Near each end of its stroke, an air cylinder traps air to slow its piston. A sleeve on each side of the piston shuts the exhaust by entering a lip seal. One design should serve both sides.

Measured from the sleeve's piston end:
- Rod tail 13.97 mm through the middle.
- Clamp seat at 19.5 mm. On one side it meets the rod's shoulder, 20 mm across; on the other a washer 24 mm across and 2.5 mm thick, with a nut behind it.
- Seal lip 29.4 mm inside when free. At the stop it rests 4.8 mm from the piston end, and it must have sealed for the last 22 mm.
- Pocket 34 mm across, its floor at 29.5 mm in the front cover and 35.5 mm in the rear.
- 3,117 N along the axis; 500 mm/s at entry.
- 20,000 a year.

The lip has to touch from 26.8 mm down to 4.8 mm. A 30 mm outside diameter seals there and leaves 2 mm all round in the pocket for air to reach the port.

The nose tapers from 30 to 28 mm over its last 2.5 mm. It enters the free lip without catching and makes contact at about 26.8 mm. Total length is 28.5 mm, 1 mm short of the front pocket's floor.

A recess 25 mm across and 9 mm deep in the nose is what makes one piece fit both sides: it clears the 20 mm rod on one and takes the 24 mm washer on the other. The wall round it is 2.5 mm, thinning to 1.2 mm at the tip of the nose, and the clamp force passes through the solid part behind it.

I turn the sleeve from 6061-T6 bar and anodise it, since the seal rubs on it at every stroke end.

The part in CadQuery (millimetres):

```python
"""Cushion sleeve."""

import cadquery as cq

EDGE_BREAK = 0.5
PISTON_BORE = 14
SLEEVE_D = 30
SLEEVE_L = 28.5
SLEEVE_NOSE_D = 28
SLEEVE_NOSE_L = 2.5
SLEEVE_RECESS_D = 25
SLEEVE_RECESS = 9


def turned(outline):
    """Revolves an outline of (diameter, height) about the Z axis."""
    return (
        cq.Workplane("XZ")
        .polyline([(d / 2, z) for d, z in outline])
        .close()
        .revolve(360, (0, 0), (0, 1))
    )


floor, mouth = SLEEVE_L - SLEEVE_RECESS, PISTON_BORE + 2 * EDGE_BREAK
sleeve = turned([
    (PISTON_BORE, 0.3),
    (PISTON_BORE + 0.6, 0),
    (SLEEVE_D - 0.6, 0),
    (SLEEVE_D, 0.3),
    (SLEEVE_D, SLEEVE_L - SLEEVE_NOSE_L),
    (SLEEVE_NOSE_D, SLEEVE_L),
    (SLEEVE_RECESS_D + 0.6, SLEEVE_L),
    (SLEEVE_RECESS_D, SLEEVE_L - 0.3),
    (SLEEVE_RECESS_D, floor),
    (mouth, floor),
    (PISTON_BORE, floor - EDGE_BREAK),
])

result = sleeve
```
